- Two of these grip a microplate by its long sides, one on each side of a gripper body; 500 a year.
- Heights are from the body's underside, lengths from the middle of the plate's long side.
- Two parallel pins carry the finger, 7.5 mm up, at 15 and 29.5 mm to the same side. The first ends in a 5.03 mm shank, 5 mm long, behind a shoulder; the second is a 4 mm dowel. Neither may work loose.
- The shoulder holds the finger 1 mm off the body's side when closed. It moves 3.7 mm outwards.
- Plates are 7 to 20 mm tall. The grip is on the plate's body, above a flange 2.41 mm high, with the gripper body just over the plate.
- A rubber pad, 24 x 4.7 mm, needs a flat seat facing the plate, below the body.
- Room: 14 mm upwards; 76 mm along the body.
- The pad pushes back with up to 11 N. Wiped with 70% ethanol.

The lowest plate sets the reach. A 7 mm plate shows 7 - 2.41 = 4.6 mm of body above its flange, and the tip hangs 5 mm below the gripper body. The gripper body must therefore stop more than 0.4 mm above the plate, or the pads close on the flange. At 1 mm the tip ends 0.6 mm above the flange, and the pads hold 4 mm of the plate's side.

The finger is a flat T, 5 mm thick, milled from aluminium and anodised against wear and ethanol. The tip is 28 mm wide, which leaves 2 mm beside each end of the pad. The upper bar is 74 mm long and 12 mm high and stops 1 mm below the room's limit.

Both pins are pressed in: the 5.03 mm shank into a 5 mm hole and the dowel into one of 3.98 mm. The thickness matches the shank, which ends flush. The holes are reamed in one set-up, because pins that are not parallel would jam in the body.

The pad sits 15 mm to the side of the main pin, so the bar bends most at that hole: 11 x 15 / 33 = 5 N/mm². Aluminium carries that easily.

The part in CadQuery (millimetres):

```python
"""Finger. The gripper body's underside lies at z = 123 (GRIP_UNDER), and the middle of the plate's long side at x = 0."""

import cadquery as cq

TIGHT = 0.02
GUIDE_HEIGHT = 10
PLATE_UNDER = 182
STAGE_T = 6
STAGE_TOPS = (PLATE_UNDER - GUIDE_HEIGHT, PLATE_UNDER - 2 * GUIDE_HEIGHT - STAGE_T)
GRIP_TOP = STAGE_TOPS[1] - STAGE_T - GUIDE_HEIGHT
GRIP_BODY_TOP = GRIP_TOP - 3
GRIP_UNDER = 123
GRIP_Z = 130.5
GRIP_HALF = 38
FINGER_TIP = 118
FINGER_T = 5
JAW_ROD_X = 15
JAW_GUIDE_X = 29.5

finger = (
    cq.Workplane("XZ")
    .polyline([
        (14, FINGER_TIP),
        (14, GRIP_UNDER + 1),
        (GRIP_HALF - 1, GRIP_UNDER + 1),
        (GRIP_HALF - 1, GRIP_BODY_TOP - 1),
        (-(GRIP_HALF - 1), GRIP_BODY_TOP - 1),
        (-(GRIP_HALF - 1), GRIP_UNDER + 1),
        (-14, GRIP_UNDER + 1),
        (-14, FINGER_TIP),
    ])
    .close()
    .extrude(FINGER_T / 2, both=True)
)
finger = finger.edges("|Y and (not (<X or >X or <Z))").fillet(3.2)
finger = finger.edges("|Y and (<X or >X)").fillet(2)
finger = finger.edges("|Y and <Z").fillet(1)

finger = (
    finger.faces("<Y").workplane(origin=(0, 0, 0))
    .pushPoints([(JAW_ROD_X, GRIP_Z)])
    .hole(5)
)
finger = (
    finger.faces("<Y").workplane(origin=(0, 0, 0))
    .pushPoints([(JAW_GUIDE_X, GRIP_Z)])
    .hole(4 - TIGHT)
)

result = finger
```
